- Guides the lower edge of a curved robot door that hangs from above and turns about the robot's upright axis.
- Datum: that axis and the floor; bearings from the middle of the shut door, plus to the right as one faces it from outside.
- Door edge: plastic, 3 mm thick, radius 200 to 203, bottom at z = 620. Shut, it spans −50° to 50°; open, −140° to −40°.
- The edge may stand up to 1.7 mm off its true circle either way: 0.9 from the chain of holes, 0.4 from each moulding.
- Four posts, tops at z = 616, M4, at radius 187 and bearings −122°, −82°, −54° and 54°.
- Front frame outside: inner radius 207.4. A sill covers radius 198 and less from z = 625.5 up, across the doorway.
- A hand pushing the door brings 25 N sideways.
- Spills and crumbs will get in. No grease. 1,500 a year.

Dry running against a plastic door points to acetal. The curved groove is moulded, pulled straight up.

At its floor the groove is 6.4 mm wide: the door's 3 mm and 1.7 mm of play each side. So at the worst stack of tolerances the door just touches a wall, and doesn't jam. The walls lean out to 7.2 mm at the top, which leads the edge in when the door is lowered. The door dips 5 mm into the groove and stays 1.5 mm off its floor.

The outer wall is 2.2 mm at its foot, which puts the track's outside at radius 206.9, just inside the frame. With 25 N spread over 20 mm, that wall sees about 10 MPa.

The track runs from −143° to 60°, a little past the door at both ends of its travel. Both ends are open and the floor's corners have 1.2 mm radii, so a cloth can push dirt out. Four ears, 2.5 mm thick, reach inward to the posts.

The model, in build123d:

```python
"""Door track."""

import math
from functools import cache
from build123d import *

WALL = 3  # wall of the door
COVE = 1.2  # radius in the inside corners of mouldings
DOOR_FOOT = (203, 620)
TIER_T = 6  # thickness of the bay deck, the plate on which the posts stand
DECK_Z = 238
UPRIGHT_L = 307
BAY_DECK_Z = DECK_Z + UPRIGHT_L + TIER_T
TRACK_POST_L, TRACK_H, TRACK_ENDS = 65, 9, (-143, 60)
TRACK_PLAY = 1.7  # each side of the door: 0.9 for the chain of holes from track to door, 0.4 for each moulding
TRACK_Z, TRACK_R = BAY_DECK_Z + TRACK_POST_L, DOOR_FOOT[0] + TRACK_PLAY + 2.2
TRACK_EAR_R, TRACK_EARS = 187, (-122, -82, -54, 54)


def polar(bearing, r, z=0):
    return Vector(r * math.sin(math.radians(bearing)), -r * math.cos(math.radians(bearing)), z)


def level(z):
    return Plane.XY.offset(z)


def sector(start, end, z0, z1, r=400):
    with BuildPart() as wedge:
        with BuildSketch(Plane((0, 0, 0), x_dir=polar(start, 1), z_dir=polar(start - 90, 1))):
            Polygon((0, z0), (r, z0), (r, z1), (0, z1), align=None)
        revolve(axis=Axis.Z, revolution_arc=end - start)
    return wedge.part


def corners_at(sketch, *places):
    return [sketch.vertices().sort_by_distance(place)[0] for place in places]


@cache
def make_door_track():
    """The shallow groove in which the door's lower edge runs; it flares to lead the door in, and is open at both ends to be wiped out."""
    outer, inner, z, top = DOOR_FOOT[0] + TRACK_PLAY, DOOR_FOOT[0] - WALL - TRACK_PLAY, TRACK_Z, TRACK_Z + TRACK_H
    with BuildPart() as track:
        with BuildSketch(Plane.XZ) as section:
            floor = (outer, z + 2.5), (inner, z + 2.5)
            Polygon((inner - 2.5, z), (TRACK_R, z), (TRACK_R - 0.1, top), (outer + 0.4, top), *floor, (inner - 0.4, top), (inner - 2.4, top), align=None)
            fillet(corners_at(section, *floor), COVE)
        revolve(axis=Axis.Z)
        add(sector(*TRACK_ENDS, z - 1, z + 20), mode=Mode.INTERSECT)
        with BuildSketch(level(z)):
            for bearing in TRACK_EARS:
                with Locations(Location(polar(bearing, TRACK_EAR_R), bearing)):
                    Circle(6.5)
                    Rectangle(13, inner - 1 - TRACK_EAR_R, align=(Align.CENTER, Align.MAX))
                    Circle(2.25, mode=Mode.SUBTRACT)
        extrude(amount=2.5)
    return track.part


result = make_door_track()
```
